Design the base that carries a lifter's pump and controls inside a hood. The hood is 157.6 mm wide and 312.6 mm high inside.

Positions are (across, up) from the centreline and the hood's underside, in mm.
- Welded M6 studs behind, each with a flange 7.5 across and 1 high at its foot: (-3, 88), (45, 88), (±20, 299).
- Air sockets behind, 20 across: (19, 224), (19, 266).
- M16 cable glands: (-22, 14), (-22, 39), (-1, 26). Grommets, 16 hole: (-22, 64), (-1, 50).
- M4 feet: pump (18 and 58, 18 and 190); valve (-56, 91 and 133); controller (-55, 13 and 75); air block (47, 226 and 269).
- Circuit board, M3: (-68.5 and -5.5; 147.5, 216 and 284.5).
- The hood's M4 side screws: 12 out from the back, 130 and 290 up.

The pump weighs 1.4 kg and vibrates. Wiring is done with the hood off. Damp air. 500 a year.

Wiring with the hood off means that everything must sit on an open plate, with the hood as a loose cover. So the chassis is a shallow U: a back plate 309 mm high and 157.2 mm wide, with a 22 mm flange on each side. The flanges stiffen it under the pump and take the hood's side screws in clinch nuts, 12 mm out. It leaves 0.2 mm to the hood on each side.

It is cut by laser from 1.5 mm galvanised sheet and bent twice. The laser cuts every hole at no tooling cost, and the zinc does without paint in damp air.

Small parts sit on press-in studs and standoffs, so their holes are 4 and 4.2 mm, and these parts need no loose nuts behind the plate. The holes over the welded studs are 8.5 mm: they pass over the studs' 7.5 mm flanges, so that the plate lies flat, and leave 0.5 mm all round, because welding doesn't place studs exactly; washers cover them. The two air sockets pass through 28 mm holes with 4 mm of room all round.

The part in OpenSCAD (millimetres):

```openscad
// Chassis.

$fn = 96;

CLINCH_M4 = 5.4;
GROMMET_HOLE = 16;
HOOD_SCREWS = [[12, 130], [12, 290]];  // [out, up]
CHASSIS_T = 1.5;
CHASSIS_W = 157.2;
CHASSIS_Y = [3, 312];
CHASSIS_FLANGE = 22;
CHASSIS_STUDS = [[-3, 88], [45, 88], [-20, 299], [20, 299]];
CHASSIS_GROMMETS = [[-22, 64], [-1, 50]];  // battery, charger
CHASSIS_GLANDS = [[-22, 14], [-22, 39], [-1, 26]];  // motor, limits, receiver
GLAND_HOLE = 16.2;
TANK_PORTS = [[19, 224], [19, 266]];
TANK_PORT_CLEAR = 28;
PUMP_AT = [38, 104];
PUMP_FEET = [for (s = [-1, 1], t = [-1, 1]) [s * 20, t * 86]];
VALVE_AT = [-40, 112];
VALVE_FEET = [[-16, -21], [-16, 21]];
CONTROLLER_AT = [-55, 44];
CONTROLLER_FEET = [[0, -31], [0, 31]];
BOARD_AT = [-37, 216];
BOARD_HOLES = [for (s = [-1, 1], y = [-68.5, 0, 68.5]) [s * 31.5, y]];
BLOCK_AT = [56, 251];
BLOCK_HOLES = [[-9, -25], [-9, 18]];
STUD_HOLE = 4;
STANDOFF_HOLE = 4.2;
ALONG_X = [0, 90, 0];
eps = 0.01;

function around(centre, places) = [for (p = places) centre + p];

CHASSIS_HOLES = [
    [CHASSIS_STUDS, 8.5],
    [CHASSIS_GROMMETS, GROMMET_HOLE],
    [CHASSIS_GLANDS, GLAND_HOLE],
    [TANK_PORTS, TANK_PORT_CLEAR],
    [around(BOARD_AT, BOARD_HOLES), STANDOFF_HOLE],
    [concat(around(PUMP_AT, PUMP_FEET), around(VALVE_AT, VALVE_FEET),
            around(CONTROLLER_AT, CONTROLLER_FEET), around(BLOCK_AT, BLOCK_HOLES)), STUD_HOLE]
];

// A rectangle standing on y = 0, with its two lower corners rounded.
module trough(w, h, r) {
    hull() {
        for (s = [-1, 1])
            translate([s * (w / 2 - r), r]) circle(r);
        translate([-w / 2, r]) square([w, h - r]);
    }
}

// The section of bent sheet, from the size of its outside; r is the inner radius.
module bent_section(w, h, t, r) {
    difference() {
        trough(w, h, r + t);
        translate([0, t]) trough(w - 2 * t, h - t + eps, r);
    }
}

difference() {
    translate([0, CHASSIS_Y[1], 0])
        rotate([90, 0, 0])
            linear_extrude(CHASSIS_Y[1] - CHASSIS_Y[0])
                bent_section(CHASSIS_W, CHASSIS_FLANGE, CHASSIS_T, CHASSIS_T);

    for (holes = CHASSIS_HOLES, p = holes[0])
        translate([p[0], p[1], -eps])
            cylinder(d = holes[1], h = CHASSIS_T + 2 * eps);

    for (screw = HOOD_SCREWS)
        translate([0, screw[1], screw[0]])
            rotate(ALONG_X)
                cylinder(d = CLINCH_M4, h = CHASSIS_W + 2 * eps, center = true);
}
```
